- Four wheels carry the gate of a high vacuum valve along its flat case, then pass the sealing force to the case.
- Each turns on a hardened journal of 6.97 mm diameter, 6.7 mm long between the carriage and the pin's head.
- The case is 32 mm deep inside, with walls of 304 sheet. The wheel rolls on whichever wall the carriage leans on.
- With the carriage on the far wall, the gate's seal passes 1.25 mm above its seat. At least 0.5 mm must remain when it leans the other way.
- Worst load is 0.7 kN per wheel, standing still against the end wall.
- Travel is 73 mm each way, 2,500 cycles a year, in any attitude.
- No grease; 1e-8 mbar; baked at 150 °C.
- 1,600 are needed each year.

A wheel can roll only if it touches one wall at a time, so it has to be smaller than the 32 mm case. I make it 31.4 mm. The 0.6 mm of play comes off the seal's clearance when the carriage leans, and leaves 1.25 − 0.6 = 0.65 mm.

A large wheel on a small journal also turns little: 73 / (π × 31.4) = 0.74 turn per stroke. The dry bore then slides about 80 m a year, against 365 m of rolling.

It is 6.5 mm wide, which leaves 0.2 mm of end play on the journal. The 7 mm bore has 0.03 mm of clearance.

Against the end wall, if the whole tread bears, the contact pressure is about 0.418 × √(119 × 200,000 / 15.7) = 515 MPa. Aged 17-4PH bears that. The tread's outer 0.5 mm meets the corner's bend first, so the softer 304 wall may take a slight mark there, which I would check in the cycle test.

It is a plain turned disc. Chamfers of 0.3 mm on the rims keep sharp edges from scoring the walls.

The model, in FreeCAD:

```python
"""Wheel."""

import FreeCAD as App
import Part
from FreeCAD import Vector

PIN_EDGE = 0.3
WHEEL_D = 31.4
WHEEL_W = 6.5
WHEEL_BORE = 7


def rims(part, d, *heights):
    """The circular edges of one diameter at the given heights."""
    circles = [e for e in part.Edges if isinstance(e.Curve, Part.Circle)]
    return [e for e in circles if abs(2 * e.Curve.Radius - d) < 1e-3 and any(abs(e.Curve.Center.z - z) < 1e-3 for z in heights)]


d = WHEEL_D
width = WHEEL_W
bore = WHEEL_BORE

wheel = Part.makeCylinder(d / 2, width)
wheel = wheel.cut(Part.makeCylinder(bore / 2, width + 2, Vector(0, 0, -1)))
wheel = wheel.makeChamfer(PIN_EDGE, rims(wheel, d, 0, width) + rims(wheel, bore, width))

result = wheel
Part.show(result)
```
